We need the side frame of a small walking toy, two per toy, 40,000 a year. Datum is the drive axis, 56 mm above the table. From it, u runs forward and down at 42° to the floor; v runs backward and down, square to u.

Neighbours:
- 2 mm drive shaft at (0, 0)
- 2 mm idler shafts at (60, 0) and (0, 55), each in a bush on the inner face, held by two 1.7 mm screws 5 mm either side along the leg; bush flanges are 6.5 mm wide
- a cross plate 2.5 mm thick, lying along u, with 8.5 mm tabs at u = 21 and 43, slit so that each can spring closed by 0.2 mm, and a 2.3 mm screw at u = 32
- a rod with 2 mm ends at (-8.75, 20), shouldered inside, a 5 mm collar outside

The frame must stand by itself, touching the floor at least 50 mm ahead of the datum and 40 mm behind. A hand may put 25 N on its rear foot. Use is indoors; pupils assemble it by hand.

Everything here lies in one plane, so I laser-cut the frame from 2.5 mm plywood, holes before outline. No die is needed.

Two 12 mm legs follow u and v, which puts every pivot on a leg's centre line. Both soles are cut along the floor line. After the 3 mm corner radii they touch from about 63 mm ahead to 52 mm behind. Pressed down on the rear foot, 25 N on a 48 mm lever, from the far end of the sole's contact to the leg's root, gives 1200 / 60 = 20 MPa in the leg.

The rod falls outside the rear leg, so a tapered ear carries it, with 2.4 mm of wood round a 2.1 mm hole. The drive shaft gets 2.3 mm. The idlers get 3 mm, so that they touch only their bushes, and the bush screws 2 mm, so that a bush can be lined up before tightening.

The tab slots are 8.3 × 2.6 mm: 0.2 mm short, for grip.

CAD program (FreeCAD, mm):

```python
"""Body plate."""

import math
import FreeCAD as App
import Part
from FreeCAD import Vector

PLY = 2.5
LEG_W = 12
LEAN = 42  # the front leg's slope to the floor
APEX_H = 56  # apex shaft above the soles
CORNER_R = 3
CROTCH_R = 1.5
FRONT_PIVOT = 60
REAR_PIVOT = 55
CROSS_AT = 32  # middle of the cross plate, down the front leg
TAB_W = 8.5
TAB_PITCH = 22
TAB_GRIP = 0.2  # each slot is so much shorter than its tab
SLOT = (TAB_W - TAB_GRIP, PLY + 0.1)
ROD_EAR_R = 3.5  # the ear on the rear leg, behind the rod's collar
ROD_EAR_TAPER = 10
ROD_HOLE_D = 2.1
APEX_RUN_D = 2.3  # the drive shafts in the body plates
IDLER_CLEAR_D = 3  # the idler shafts touch only their bushes
FRAME_CLEAR_D = 2.5
BUSH_SCREW_PITCH = 10
BUSH_CLEAR_D = 2  # lets a bush be lined up before it is tightened
MOUNT_PITCH = 17.5
MOUNT_AT = 20
SIN, COS = math.sin(math.radians(LEAN)), math.cos(math.radians(LEAN))
FRONT = (FRONT_PIVOT, 0)
REAR = (0, REAR_PIVOT)
TABS = [-TAB_PITCH / 2, TAB_PITCH / 2]
ROD_AT = (-MOUNT_PITCH / 2, MOUNT_AT)


def rounded_face(corners):
    """A face from (x, y, radius) corners, each rounded by its own radius."""
    points = [Vector(x, y, 0) for x, y, _ in corners]
    arcs = []
    for i, (_, _, r) in enumerate(corners):
        p = points[i]
        u = (points[i - 1] - p).normalize()
        v = (points[(i + 1) % len(points)] - p).normalize()
        half = u.getAngle(v) / 2
        inward = (u + v).normalize()
        run = r / math.tan(half)
        middle = p + inward * (r / math.sin(half) - r)
        arcs.append((p + u * run, middle, p + v * run))
    edges = []
    for i, (start, middle, end) in enumerate(arcs):
        edges.append(Part.Arc(start, middle, end).toShape())
        edges.append(Part.LineSegment(end, arcs[(i + 1) % len(arcs)][0]).toShape())
    return Part.Face(Part.Wire(edges))


def plate_outline():
    """Two legs at a right angle, their soles cut along one floor line."""
    w = LEG_W / 2
    front_sole = [((APEX_H - y * COS) / SIN, y, CORNER_R) for y in (-w, w)]
    rear_sole = [(x, (APEX_H - x * SIN) / COS, CORNER_R) for x in (w, -w)]
    return rounded_face(
        [(-w, -w, CORNER_R), *front_sole, (w, w, CROTCH_R), *rear_sole, *rod_ear()]
    )


def bush_screw_spots():
    steps = (-BUSH_SCREW_PITCH / 2, BUSH_SCREW_PITCH / 2)
    return [(FRONT_PIVOT + s, 0) for s in steps] + [(0, REAR_PIVOT + s) for s in steps]


def rod_ear():
    """Corners of a tapered tongue that stands on the rear leg's back."""
    taper = math.radians(ROD_EAR_TAPER)
    back = -LEG_W / 2
    tip = ROD_AT[0] - ROD_EAR_R / math.sin(taper)
    half = (back - tip) * math.tan(taper)
    return [
        (back, MOUNT_AT + half, CROTCH_R),
        (tip, MOUNT_AT, ROD_EAR_R),
        (back, MOUNT_AT - half, CROTCH_R),
    ]


def hole(spot, diameter):
    return Part.makeCylinder(diameter / 2, PLY + 2, Vector(spot[0], spot[1], -1))


plate = plate_outline().extrude(Vector(0, 0, PLY))

cuts = [hole((0, 0), APEX_RUN_D), hole(ROD_AT, ROD_HOLE_D)]
cuts += [hole(spot, IDLER_CLEAR_D) for spot in (FRONT, REAR)]
cuts.append(hole((CROSS_AT, 0), FRAME_CLEAR_D))
cuts += [hole(spot, BUSH_CLEAR_D) for spot in bush_screw_spots()]
for tab in TABS:
    corner = Vector(CROSS_AT + tab - SLOT[0] / 2, -SLOT[1] / 2, -1)
    cuts.append(Part.makeBox(SLOT[0], SLOT[1], PLY + 2, corner))

result = plate.cut(cuts)
Part.show(result)
```
